- Holds a sheet-metal cover of a machine to the frame beside it, so that the cover comes off with one screw at each such point.
- Cover: 2 mm steel sheet, standing upright. Its inner face is the datum, and the part is fixed to it for good.
- Frame: a flat horizontal seat with an M5 thread 46 in from the datum. Under covers that hang on the part, the seat ends at most 6 in from the datum; beside covers that stand on a ledge of their own, it ends 34 in.
- Room: a rail bar starts 63 in from the datum, and the cover's lip hangs 30 above the seat. At some points a fixed shoulder, 3.5 high, runs square to the cover on one side of the part, 15 from the thread's middle.
- Load: about 60 N from the weight of a hanging cover, and a sideways push of 100 N on any cover.
- Folded covers vary by up to a millimetre.
- 8000 a year.

At 8000 a year across a plain shape, laser cutting and one fold are enough. The part is an angle in 2 mm DC01, the same steel as the cover, so the two weld easily and are powder coated together.

The upright leg is 24 mm high and stays under the lip. The foot is 58 mm long: it reaches 12 mm past the screw and stops 5 mm short of the rail bar. Both are 26 mm wide.

A hanging cover's weight comes down through the upright leg, at most 5 mm outside the seat, so 60 N bends the foot at only 17 N/mm². A 100 N push halfway up the leg gives 1200 N mm, or 69 N/mm² in the fold.

The screw hole is 7 mm for an M5, which lets the cover shift 1 mm either way. The shoulder sets the width: a foot 30 mm wide would touch it with no gap, and a cover that is a millimetre out would push the foot up onto it. Half of 26 mm is 13 mm, which leaves 2 mm there, and still 1 mm once the cover has shifted.

The part in CadQuery (millimetres):

```python
"""Cover angle."""

import cadquery as cq

SHEET = 2
LOOSE = {4: 5.5, 5: 7}  # holes in folded sheet
CLIP_REACH = 46
CLIP_W = 26  # stays 2 clear of a shoulder 15 from the screw's middle
CLIP_H = 24

BEND = 2 * SHEET  # outer radius; the inner one is SHEET

angle = (
    cq.Workplane("XZ")
    .moveTo(-CLIP_REACH - 12, 0)
    .lineTo(-BEND, 0)
    .tangentArcPoint((0, BEND), relative=False)
    .lineTo(0, CLIP_H)
    .lineTo(-SHEET, CLIP_H)
    .lineTo(-SHEET, BEND)
    .tangentArcPoint((-BEND, SHEET), relative=False)
    .lineTo(-CLIP_REACH - 12, SHEET)
    .close()
    .extrude(CLIP_W / 2, both=True)
)

angle = (
    angle.copyWorkplane(cq.Workplane("XY", origin=(0, 0, SHEET)))
    .pushPoints([(-CLIP_REACH, 0)])
    .hole(LOOSE[5], SHEET)
)

result = angle
```
